- Joins a robot's forearm tube to a cast joint; one at each end of the tube, 400 a year.
- Datum: mouth of the casting's socket.
- Socket: 60 mm bore, 9 mm deep. Ten countersunk M3 screws come in radially 5 mm below the mouth, every 30° except at 0° and 180°. A 3 mm pin enters the socket's floor 27 mm off centre, at 0°, and sets the angle.
- Tube: aluminium, 68 mm outside, bored to 63 mm for 19 mm from its end. Two opposite 3 mm pin holes, 9 mm from its end.
- A 5 mm cable and a coax with its plug pass through the middle.
- Load: 27 N m of twist (80 N at 0.34 m), and up to 204 N m of bending at the elbow end.
- Indoors, oil and cleaner.

Two round fits on one axis make this a lathe part. I turn it from thick 6061-T6 tube and anodise it.

The spigot is 59.96 mm across, a close slide in the socket, and stops 0.5 mm short of the floor so that the shoulder seats first. With a 48 mm bore its wall is 6 mm: enough for M3 threads right through, and for the 3 mm pin in the middle of the wall.

A 3 mm collar, as wide as the tube, separates spigot and plug. The plug is 62.9 mm across and 18 mm long, which leaves 0.05 mm of glue all round. The bond covers π × 63 × 18 = 3,560 mm², so 27 N m shears it by only 0.24 MPa. Bending asks more: if the glue alone carries the 204 N m, it is sheared along the tube by up to 204,000 / (π × 31.5² × 18) = 3.6 MPa. A structural epoxy holds about 20 MPa on aluminium, so that is safe too.

Two cross pins set the tube's angle while the glue cures and back it up afterwards. Threads and pin holes are drilled in one jig, so both ends of the forearm line up.

The part in CadQuery (millimetres):

```python
"""Forearm end."""

import cadquery as cq

LEAD_IN = 0.5
SLIP, BOND = 0.04, 0.05  # a pilot's play, on the diameter; a glue line's thickness, on each side
DOWEL_D = 3
DOWEL_IN = 6
FOREARM_D = 68
END_RING = 3
END_PLUG = 18
LINK_ANGLES = range(30, 180, 30)  # the ten screws of a socket, in opposite pairs

# The mouth of a link: it takes a spigot, a dowel in its floor, and radial screws.
SOCKET_BORE = 60
SOCKET_DEPTH = 9
SOCKET_M = 3
SOCKET_SETBACK = 5  # of the screws, from the mouth
SOCKET_DOWEL = 27  # its x

END_BORE, END_SEAT = 48, 63

plug = END_SEAT - 2 * BOND
spigot = SOCKET_BORE - SLIP
top = END_RING + END_PLUG
tip = 0.5 - SOCKET_DEPTH


def cross_hole(d, z, angle=0):
    """A radial hole through both walls."""
    return (
        cq.Workplane("YZ", origin=(0, 0, z))
        .circle(d / 2)
        .extrude(FOREARM_D / 2 + 1, both=True)
        .rotate((0, 0, 0), (0, 0, 1), angle)
    )


end = (
    cq.Workplane("XZ")
    .polyline([
        (END_BORE / 2, top),
        (plug / 2, top),
        (plug / 2, END_RING),
        (FOREARM_D / 2, END_RING),
        (FOREARM_D / 2, 0),
        (spigot / 2, 0),
        (spigot / 2, tip),
        (END_BORE / 2, tip),
    ])
    .close()
    .revolve(360, (0, 0, 0), (0, 1, 0))
    .faces("<Z or >Z")
    .edges()
    .chamfer(LEAD_IN)
)

# Screws and dowel of the spigot
for a in LINK_ANGLES:
    end = end.cut(cross_hole(SOCKET_M, -SOCKET_SETBACK, a))
end = end.cut(
    cq.Workplane("XY", origin=(SOCKET_DOWEL, 0, tip)).circle(DOWEL_D / 2).extrude(DOWEL_IN)
)

# Two pins through the tube clock each of its ends, and back up the glue.
end = end.cut(cross_hole(DOWEL_D, END_RING + END_PLUG / 2))

result = end
```
